At the top of a robot's torso one part carries the neck servo and braces the two side walls, 100 times a year. The walls' inner faces are 86 mm apart; each is 120 mm long and has two clearance holes for M4, at x ±48 from the neck axis. The servo stands upright on that axis, its foot 4 mm above the line of those holes, with a 24 mm pilot, four M2.5 on a 36 mm circle and cables through the middle. Raised arms press or pull the walls with about 200 N. In each wall the back of a shoulder drive opens, centred 14 mm below the holes, and its screws and plugs must stay clear over at least 70 mm.

I make this a flat bridge between the walls: 8 mm aluminium plate, laser-cut, with its two ends milled square because they set the walls' distance. The servo's seat is finished on the mill too: its four 2.9 mm screw holes are too small for the laser in 8 mm plate and are drilled, and the bore is cut 1 mm small and then bored to 24 H7, as the pilot has only 0.04 mm of play.

The arms' 200 N is nothing to it. The thickness comes from the M4 threads in the ends, which keep 2 mm of metal above and below, and puts the servo's foot right at the plate's top.

The shoulder drives open exactly where the ends would lie, so each end has a notch 78 mm wide and 12 mm deep. What remains are four feet, 17 mm wide, one at each screw, and behind them straight strips that carry the force from wall to wall. Between the notches 62 mm is left for the servo, whose screws come up from below round the 24 mm bore. At 112 mm the plate is a little shorter than the walls, so it never stands out past their edges.

CAD program (build123d, mm):

```python
"""Neck plate, drawn at its place in the robot: z runs up from the floor, the neck axis is x = y = 0, and the walls' holes lie at z = 1349."""

import math
from dataclasses import dataclass
from build123d import *

PITCH = {2: 0.4, 2.5: 0.45, 3: 0.5, 4: 0.7, 5: 0.8, 6: 1.0, 8: 1.25, 10: 1.5}
CLEAR = {2: 2.4, 2.2: 2.6, 2.5: 2.9, 2.9: 3.4, 3: 3.4, 4: 4.5, 5: 5.5, 6: 6.6, 8: 9}
DOWEL_PLAY = 0.1
SLIDE = 0.02


@dataclass(frozen=True)
class Drive:
    size: int
    d: float
    length: float
    flange_d: float
    out_pcd: float
    out_m: float
    out_n: int
    out_pilot: float
    rear_pcd: float
    rear_m: float
    rear_pilot: float
    cable: float
    ratio: int
    rated: float
    peak: float

    dowel = property(lambda s: math.ceil(s.out_m * 0.7))


@dataclass(frozen=True)
class Module(Drive):
    bearing_w: float
    cup_room: float
    spline_z: float
    spline_w: float
    spline_pcd: float
    spline_m: float
    spline_screw: float
    pitch_d: float
    boss_d: float
    boss_t: float
    boss_pcd: float
    boss_m: float
    boss_n: int
    boss_bore: float
    stator_d: float
    stack: float
    winding: float
    gap_d: float
    rotor_bore: float
    motor_nm: float
    journal: float
    ball_d: float
    ball_w: float
    tube_d: float
    tube_wall: float
    floor_t: float
    own_m: float
    brake_l: float
    brake_nm: float
    board_d: float
    board_pcd: float
    board_m: float
    pins: tuple  # dowels: diameter, length at the circular spline, length at the rear, and how far those stand out
    seal: tuple  # outside, width
    washer: tuple  # sheet, free height, fitted height, N
    wire: float  # a phase lead, over its insulation
    lead_slot: tuple  # passes the motor's plug
    magnet_d: float
    code_bore: float
    mouths: tuple  # radii at which the bus's inlet, its outlet and the motor's socket open
    brake_socket: tuple  # its place on the driver board

    spline_d = property(lambda s: s.d - 4)
    spline_end = property(lambda s: s.spline_z + s.spline_w)
    lip = property(lambda s: s.spline_w / 2 - 0.5)
    boss_z = property(lambda s: s.bearing_w + 0.8)
    front_z = property(lambda s: s.spline_end + 1.4)
    wall_z = property(lambda s: s.front_z + s.ball_w)
    stack_z = property(lambda s: s.wall_z + 0.6 + s.winding)
    rear_z = property(lambda s: s.stack_z + s.stack + 1.5)
    spigot_z = property(lambda s: s.stack_z + s.stack + s.winding + 0.7)
    split_z = property(lambda s: s.spigot_z + 2)
    floor_z = property(lambda s: s.spigot_z + s.floor_t)
    ring_z = property(lambda s: s.floor_z + s.brake_l + 0.3)
    shaft_end = property(lambda s: s.ring_z + CODE_HUB)
    magnet_z = property(lambda s: s.shaft_end + 0.3)
    board_z = property(lambda s: s.ring_z + 4.2)
    nose_d = property(lambda s: s.journal - 0.5)
    flat_x = property(lambda s: s.nose_d / 2 - 0.04 * s.journal)
    tail_d = property(lambda s: s.journal - 1 if s.brake_l else s.journal)  # the shaft's rear end, and its thread
    tail_flat = property(lambda s: s.tail_d / 2 - 0.04 * s.journal)
    hub_z = property(lambda s: s.floor_z + 0.3)
    hub_flats = property(lambda s: s.journal + 2)
    nut_z = property(lambda s: s.ring_z - 5 if s.brake_l else s.rear_z + s.ball_w)
    nut_d = property(lambda s: s.journal + 1.6)
    thread_z = property(lambda s: s.nut_z + (s.shaft_end - s.nut_z) / 3)  # ahead of it the nut's bore is plain, and centres it
    code_d = property(lambda s: min(s.board_pcd - 2 * s.board_m - 1, s.code_bore + 12))
    tube_z = property(lambda s: s.boss_z - 2.5)
    track_d = property(lambda s: s.tube_d - SLIDE)
    cord = property(lambda s: 0.5 if s.size < 17 else 1)
    guide_t = property(lambda s: 4 if s.size < 17 else 6)
    seat_d = property(lambda s: s.ball_d + SLIDE)
    pocket_z = property(lambda s: s.rear_z + s.ball_w + s.washer[2])
    pin_z = property(lambda s: s.length + s.pins[3] - s.pins[2])
    shaft_bore = property(lambda s: s.tube_d + 0.5)
    bush_d = property(lambda s: s.tube_d + 1)
    brake_screw = property(lambda s: 14 if s.size > 20 else 10)
    brake_seat = property(lambda s: s.spigot_z + s.brake_screw)
    room_d = property(lambda s: s.rear_pilot - 3)
    lead_r = property(lambda s: min(s.room_d, s.stator_d - 3) / 2 - s.lead_slot[1] / 2 - 0.8)


SIZE_20 = Module(20, d=74, length=83, flange_d=50, out_pcd=41, out_m=4, out_n=6, out_pilot=20, rear_pcd=66.5, rear_m=4, rear_pilot=59, cable=4, ratio=100, rated=37, peak=82,
                 bearing_w=12, cup_room=56, spline_z=30, spline_w=7.5, spline_pcd=62, spline_m=3, spline_screw=35, pitch_d=50.8, boss_d=32, boss_t=2.5, boss_pcd=24, boss_m=4, boss_n=8, boss_bore=13,
                 stator_d=60, stack=10, winding=4.5, gap_d=43, rotor_bore=33, motor_nm=0.5, journal=15, ball_d=21, ball_w=4, tube_d=10, tube_wall=1,
                 floor_t=3.6, own_m=2.5, brake_l=9, brake_nm=0.6, board_d=46, board_pcd=38, board_m=2.5,
                 pins=(3, 10, 28, 4), seal=(14, 3), washer=(0.2, 1.8, 1, 15), wire=1.4, lead_slot=(12, 4), magnet_d=19, code_bore=22, mouths=(14.7, 12, 14.7), brake_socket=(11.4, -2.2))
NECK_SERVO = Drive(0, d=44, length=40, flange_d=27, out_pcd=21, out_m=2.5, out_n=4, out_pilot=12, rear_pcd=36, rear_m=2.5, rear_pilot=24, cable=3, ratio=36, rated=3, peak=7)
PIN_ANGLE = 112.5
CODE_HUB = 1
TRUNK_T, TRUNK_D, NECK_PLATE_Z, NECK_NOTCH = 8, 120, 1345, 78
A1_Y = 134
X, Y, Z = Vector(1, 0, 0), Vector(0, 1, 0), Vector(0, 0, 1)
DOWN = (Align.CENTER, Align.CENTER, Align.MAX)
TRUNK_Y = A1_Y - SIZE_20.length


def frame(at, z=Z, x=None):
    """A place whose z points along z."""
    z = Vector(z)
    return Plane(origin=tuple(at), z_dir=z, x_dir=x or (Y if abs(z.X) > 0.9 else X - z * z.X)).location


def circle_of(pcd, count, start=0.0, z=0.0, out=Z):
    """Places on a bolt circle."""
    turns = [math.radians(start + 360 * k / count) for k in range(count)]
    return [frame((pcd / 2 * math.cos(t), pcd / 2 * math.sin(t), z), out) for t in turns]


def holes(places, d, depth):
    """Holes that go in at each place, against its z."""
    with Locations(*places):
        Cylinder(d / 2, depth, align=DOWN, mode=Mode.SUBTRACT)


def tapped(places, m, reach):
    """Blind threads for screws that reach so far in."""
    holes(places, m, reach + 2 * PITCH[m])
    holes(places, m - PITCH[m], reach + 5 * PITCH[m])


def out_bolts(drive, z=0.0, out=Z):
    return circle_of(drive.out_pcd, drive.out_n, 180 / drive.out_n, z, out)


def rear_bolts(drive, z=0.0, out=Z):
    return circle_of(drive.rear_pcd, 4, 45, z, out)


def rear_pins(drive, z=0.0):
    """Two dowels run from the motor housing through the rear housing into the link, and carry the joint's torque."""
    return [place for k in (-1, 1) for place in circle_of(drive.rear_pcd, 1, k * PIN_ANGLE, z)]


def seat(drive, rear, at, keyhole=0.0):
    """In a sketch: the pilot bore, screw and dowel holes for a drive's rear or output face. The keyhole, toward -x of at, lets the cable pass the drive."""
    with Locations(at):
        Circle((drive.rear_pilot if rear else drive.out_pilot) / 2, mode=Mode.SUBTRACT)
        with Locations(*(rear_bolts(drive) if rear else out_bolts(drive))):
            Circle(CLEAR[drive.rear_m if rear else drive.out_m] / 2, mode=Mode.SUBTRACT)
        if not rear:
            with Locations((drive.out_pcd / 2, 0)):
                Circle((drive.dowel + DOWEL_PLAY) / 2, mode=Mode.SUBTRACT)
        elif drive.size:
            with Locations(*rear_pins(drive)):
                Circle((drive.pins[0] + SLIDE) / 2, mode=Mode.SUBTRACT)
        if keyhole:
            with Locations((-keyhole / 2, 0)):
                SlotOverall(keyhole, math.ceil(1.5 * drive.cable + 1), mode=Mode.SUBTRACT)


def neck_plate_bolts(side, y):
    return [frame((x, side * y, NECK_PLATE_Z + TRUNK_T / 2), Y * side) for x in (-48, 48)]


inner = TRUNK_Y - TRUNK_T
with BuildPart() as plate:
    with BuildSketch(Plane.XY.offset(NECK_PLATE_Z)):
        Rectangle(TRUNK_D - 8, 2 * inner)
        with Locations((0, -inner), (0, inner)):
            RectangleRounded(NECK_NOTCH, 24, 6, mode=Mode.SUBTRACT)  # room for the shoulders' screws and cables
        seat(NECK_SERVO, True, Pos())
    extrude(amount=TRUNK_T)
    tapped(neck_plate_bolts(1, inner) + neck_plate_bolts(-1, inner), 4, 8)

result = plate.part
```
